A gripping paddle rocks 21° each way at the end of a robot's arm. Its bracket needs a plain bearing and side guide in each of its two flanges.

- Pivot pin: 5 mm, aluminium, fixed in the arm.
- Bracket flange: 2 mm aluminium with a 7 mm reamed hole.
- From the flange's outer face to the arm's inner face: 4 mm on each side.
- The bracket is pushed sideways into the arm, between two bare sheet edges, with these parts already fitted.
- A spring of only a few newtons recentres the paddle, so friction must stay low.
- Load on each: up to 6 N when the arm squeezes, more in a fall.
- No lubrication; dry indoor air.
- 400 a year.

Low friction without grease points to acetal on the aluminium pin. At 400 a year it is turned from bar; a mould would not pay.

A 7.08 mm spigot presses into the 7 mm hole and is 2.5 mm long, so it passes right through the flange. The bore is 5.2 mm. The press closes it by about 0.09 mm, so the pin still turns freely. The collar's bore stays wider, so the pin bears on the 2 mm inside the flange: 6 N gives 6/(5 × 2) = 0.6 MPa, which is still little for acetal.

The 12 mm collar is 3.7 mm thick. It fills the 4 mm gap but for 0.3 mm, which guides the paddle sideways without binding. A 0.6 mm chamfer on its outer edge leads the bracket in past the arm's sheet edges. Smaller chamfers help the spigot and the pin to enter.

The part in CadQuery (millimetres):

```python
"""Hand bush. Its flange stands on z = 0, and its chamfer leads the hand into the forearm; the spigot is pressed into the hand bracket."""

import cadquery as cq

COVER = 1.5
LEAD_IN = 0.3  # chamfer on turned pieces
FOREARM_W = 50
HAND_W = 39
BUSH_SEAT, BUSH_D, BUSH_BORE, BUSH_PLAY, BUSH_LEAD = 7, 12, 5.2, 0.3, 0.6
BUSH_SPIGOT, BUSH_SPIGOT_L = BUSH_SEAT + 0.08, 2.5
BUSH_FLANGE = (FOREARM_W - HAND_W) / 2 - COVER - BUSH_PLAY

bush = (
    cq.Workplane("XY")
    .circle(BUSH_D / 2)
    .extrude(BUSH_FLANGE)
    .faces(">Z")
    .edges()
    .chamfer(BUSH_LEAD)
    .faces("<Z")
    .workplane()
    .circle(BUSH_SPIGOT / 2)
    .extrude(BUSH_SPIGOT_L)
    .faces("<Z")
    .edges()
    .chamfer(LEAD_IN)
    .faces("<Z")
    .workplane()
    .hole(BUSH_BORE)
    .faces(">Z")
    .edges(cq.selectors.RadiusNthSelector(0))
    .chamfer(LEAD_IN)
)

result = bush
```
